Design the visible outer half of a toy robot's right arm. It is hollow and closes onto a backing plate on the body side.

Use the shoulder axis as origin, with z outward from the plate's body-side face. The plate is 0.25 thick. It will be made to your outline, with a rim 2 high standing 0.3 outside your walls, and both can be cut away where your fastening passes. The torso wall is at z −5.5.

A shoulder rod ends inside the arm: a flat tip 3.1 wide reaching z 2.75. The arm turns all round and is held by about 2 N mm of friction, so keep it light; a raised arm should load the joint with well under half of that. People move it by the hand. It should read as a bent arm with a hand, in painted metal. 16,000 right arms a year.

Friction holds only 2 N mm, so the arm must weigh a few grams. A shell drawn from 0.25 mm DC01 in two hits does that: with its plate it is about 4 g, centred 16 mm from the axis, so a raised arm loads the joint with 0.6 N mm.

The arm is 12 wide and bends 40 degrees at an elbow 15.5 below the axis. The hand widens to 13.6, and its tip is about 39 from the shoulder. The top face lies at z 6.8, well clear of the rod's tip, and slopes down 14 degrees past the wrist so that the hand looks thinner. A round hollow 1.1 deep marks the palm and stiffens the face where people push.

Outline corners are R2.5 and the outer edge R1.7, so the sheet draws without tearing. Two tabs on the upper arm and two on the hand, 3 wide, fold under the plate. Folded, they stay far from the torso.

The model, in build123d:

```python
"""Right arm shell."""

from functools import cache
from math import cos, radians, sin, tan
from build123d import *

TIN = 0.25
BEND = 0.2  # inside radius of its folds
TAB_W, TAB_REACH = 3, 1.5
ARM_T = 6.8
ARM_W = 12
ARM_TOP, ARM_TOP_CHAMFER, UPPER_ARM, ELBOW_ANGLE = 7.3, 3.6, 15.5, 40
FOREARM = ((9, 6), (12.5, 4.9), (16.5, 6.8), (22.5, 6.8), (26.3, 3))  # cuff, wrist and hand: from the elbow, half width
ARM_CORNER_R, ARM_EDGE_R, HAND_TAPER, WRIST_R = 2.5, 1.7, 14, 8
PALM_R, PALM_DEPTH, PALM_EDGE_R = 7, 1.1, 2
ARM_TAB_DROP = 7
X, Y, Z = Vector(1, 0, 0), Vector(0, 1, 0), Vector(0, 0, 1)


def polar(r, angle, centre=(0, 0)):
    return centre[0] + r * cos(radians(angle)), centre[1] + r * sin(radians(angle))


@cache
def bent_strip(width, straight, length, t, r, angle, corner):
    ahead = Vector(polar(1, 90 - angle))
    with BuildPart() as strip:
        with BuildSketch():
            if straight:
                Rectangle(t, straight, align=(Align.MAX, Align.MIN))
            inner, outer = ([polar(radius, 180 - angle * k / 2, (r, straight)) for k in range(3)] for radius in (r, r + t))
            with BuildLine():
                if angle:
                    ThreePointArc(*inner)
                    ThreePointArc(*outer)
                Line(inner[0], outer[0])
                Polyline(inner[2], Vector(inner[2]) + ahead * length, Vector(outer[2]) + ahead * length, outer[2])
            make_face()
        extrude(amount=width / 2, both=True, dir=Z)
        if corner:
            tips = [e for e in strip.edges() if abs(e.length - t) < 1e-4 and abs((e.center() - Vector(inner[2])).dot(ahead) - length) < 1e-4]
            fillet(tips, corner)
    return strip.part


def flange(seat, width, straight, length, t=TIN, r=BEND, angle=90, corner=0.5):
    """A strip that runs straight out of the seat, bends through angle and goes on for length."""
    root, out, over = (Vector(v) for v in seat)
    return Plane(root, x_dir=over, z_dir=over.cross(out)) * bent_strip(width, straight, length, t, r, angle, corner)


def tab(seat, closed, width=TAB_W, grip=TIN, reach=TAB_REACH, t=TIN, r=BEND, angle=90):
    """A tab that is folded over what lies within grip of its root, or still stands straight."""
    if closed:
        return flange(seat, width, grip - r, reach, t, r, angle)
    return flange(seat, width, 0, grip - r + radians(angle) * (r + t / 2) + reach, t, r, 0)


def moved(seats, place):
    """Tab seats given in the axes of a place, such as the forearm, turned into the arm's own axes."""
    turn = Location((0, 0, 0), place.orientation)
    return [((place * Pos(root)).position, (turn * Pos(out)).position, (turn * Pos(over)).position) for root, out, over in seats]


def rounded(points, radius, inset=0):
    """A polygon with round corners, drawn in by inset."""
    with BuildSketch() as plan:
        Polygon(*points, align=None)
        fillet(plan.vertices(), radius)
        if inset:
            offset(amount=-inset)
    return plan.sketch


FOREARM_PLANE = Plane((0, -UPPER_ARM, 0), x_dir=polar(1, ELBOW_ANGLE - 90), z_dir=Z)
PALM_AT = (FOREARM[2][0] + FOREARM[3][0]) / 2


def arm_plan():
    def edge(s):
        shoulder = [(s * (ARM_W / 2 - ARM_TOP_CHAMFER), ARM_TOP), (s * ARM_W / 2, ARM_TOP - ARM_TOP_CHAMFER)]
        elbow = (s * ARM_W / 2, s * ARM_W / 2 * tan(radians(ELBOW_ANGLE / 2)) - UPPER_ARM)
        return [*shoulder, elbow, *(tuple(FOREARM_PLANE.from_local_coords((along, s * half)))[:2] for along, half in FOREARM)]

    return edge(-1) + edge(1)[::-1]


def arm_seats():
    upper = [(Vector(s * (ARM_W / 2 - TIN), -ARM_TAB_DROP, TIN), -Z, X * -s) for s in (-1, 1)]
    hand = [(Vector(PALM_AT, s * (FOREARM[2][1] - TIN), TIN), -Z, Y * -s) for s in (-1, 1)]
    return upper + moved(hand, FOREARM_PLANE.location)


@cache
def arm_form(inset):
    wrist, taper = FOREARM[1][0], radians(HAND_TAPER)
    with BuildPart() as form:
        extrude(Pos(Z=TIN) * rounded(arm_plan(), ARM_CORNER_R, inset), ARM_T)
        with BuildSketch(FOREARM_PLANE * Plane.XZ.location) as side:
            knee = (wrist - inset * tan(taper / 2), ARM_T - inset)
            Polygon((-40, -5), (40, -5), polar(30, -HAND_TAPER, knee), knee, (-40, knee[1]), align=None)
            fillet(side.vertices().sort_by_distance(knee)[0], WRIST_R - inset)
        extrude(amount=40, both=True, mode=Mode.INTERSECT)
        back = [f for f in form.faces() if f.normal_at().Z > 0.5]
        fillet([e for f in back for e in f.edges() if sum(e in g.edges() for g in back) == 1], ARM_EDGE_R - inset)
        with Locations(FOREARM_PLANE * Pos(PALM_AT, 0, ARM_T - (PALM_AT - wrist) * tan(taper)) * Rot(0, HAND_TAPER, 0) * Pos(Z=PALM_R - PALM_DEPTH)):
            Sphere(PALM_R + inset, mode=Mode.SUBTRACT)
        fillet(max(form.edges(Select.LAST), key=lambda e: e.length), PALM_EDGE_R - inset)
    return form.part


@cache
def make_right_arm(closed=True):
    with BuildPart() as arm:
        add(arm_form(0))
        add(arm_form(TIN), mode=Mode.SUBTRACT)
        add([tab(seat, closed) for seat in arm_seats()])
    return arm.part


result = make_right_arm()
```
